This part carries a turntable's gear unit and slides to bring its pinion into mesh. Forty a year.

Datum: the pinion's axis in mesh and the seat's surface; +y points to the ring gear.
- Seat: two flat arms, x = 110 to 200 on each side, y = −141 to 105, with M12 threads at x = ±160, y = 55 and −75.
- Gear unit with its motor, about 51 kg, hung from below: flange 200 mm, spigot 130 mm and 6 mm high, four M10 threads on a 165 mm circle at 45°.
- The teeth overlap by 11.4 mm and must come fully apart. Allow 3 mm of inward setting.
- Setting screws push inward at x = ±160, 7.5 mm up.
- A hood's lip hangs at y = −112, held at x = ±55, 7.5 mm up.

Worst tooth force: 13.2 kN along x and 4.8 kN outward, 72 mm above the seat.

A flat plate, 380 × 210 × 15 mm, bridges the two arms. It is S235, laser-cut and drilled. The bore and slots are then milled in one set-up, so the gear unit moves square to the ring.

The bore is 130.2 mm, with a 1 mm lead-in below for the spigot. Four slots, 13.5 mm wide, allow 4 mm inward and 16 mm outward, which parts the teeth by 4.6 mm.

The tooth force lifts one side with 13.2 × 72 / 320 = 3 kN. Over the 60 mm from flange to bolts, that bends the plate to 3,000 × 60 / 7,875 = 23 MPa.

Friction holds the setting. The worst bolt must resist 4.7 kN. At 33 kN preload and 0.15 friction it gives 5 kN, a thin margin. If it slips sideways, the slots catch the bolts after 0.75 mm.

The outer edge lies at y = −112, with two M6 threads for the hood.

CAD program (CadQuery, mm):

```python
"""Drive plate. Carries the reducer by its spigot, and slides on the shelf to set the backlash."""

from math import cos, radians, sin
import cadquery as cq

SPIGOT_PLAY = 0.2
LEAD_IN = 1
PLATE_T, PLATE_W, PLATE_L, PLATE_OUT, PLATE_CORNER = 15, 380, 210, 112, 10
CLAMP_X, SLOT_W, SLOT_IN, BACK_OFF = 160, 13.5, 4, 16  # the drive is backed off, out of mesh, while the deck is lowered or lifted
SLOT_TRAVEL = SLOT_IN + BACK_OFF
CLAMPS = [(side * CLAMP_X, y) for side in (-1, 1) for y in (55, -75)]  # from the pinion
SLOTS = [(x, y + (BACK_OFF - SLOT_IN) / 2) for x, y in CLAMPS]
GUARD_SCREWS = [(side * 55, -PLATE_T / 2) for side in (-1, 1)]  # in the plate's outer edge, from the top of the plate
GUARD_TAP_DEPTH = 11
GUARD_DRILL_DEPTH = 14
B5_CIRCLE = 165
B5_SPIGOT = 130
B5_HOLE = 11
B5_HOLES = [(B5_CIRCLE / 2 * cos(radians(a)), B5_CIRCLE / 2 * sin(radians(a))) for a in range(45, 360, 90)]
PLATE_BORE = B5_SPIGOT + SPIGOT_PLAY  # the reducer's spigot has its standard size, so the play is in the drive plate

plate = (
    cq.Workplane("XY")
    .center(0, PLATE_L / 2 - PLATE_OUT)
    .rect(PLATE_W, PLATE_L)
    .extrude(PLATE_T)
    .edges("|Z")
    .fillet(PLATE_CORNER)
)
plate = (
    plate.copyWorkplane(cq.Workplane("XY", origin=(0, 0, PLATE_T)))
    .pushPoints([(0, 0)])
    .hole(PLATE_BORE)
    .faces("<Z")
    .edges(cq.selectors.RadiusNthSelector(-1))
    .chamfer(LEAD_IN)
    .pushPoints(SLOTS)
    .slot2D(SLOT_TRAVEL + SLOT_W, SLOT_W, 90)
    .cutThruAll()
    .pushPoints(B5_HOLES)
    .hole(B5_HOLE)
)
plate = (
    plate.copyWorkplane(cq.Workplane("XZ", origin=(0, -PLATE_OUT, PLATE_T)))
    .pushPoints(GUARD_SCREWS)
    .hole(6, GUARD_TAP_DEPTH)  # M6
    .pushPoints(GUARD_SCREWS)
    .hole(5, GUARD_DRILL_DEPTH)
)

result = plate
```
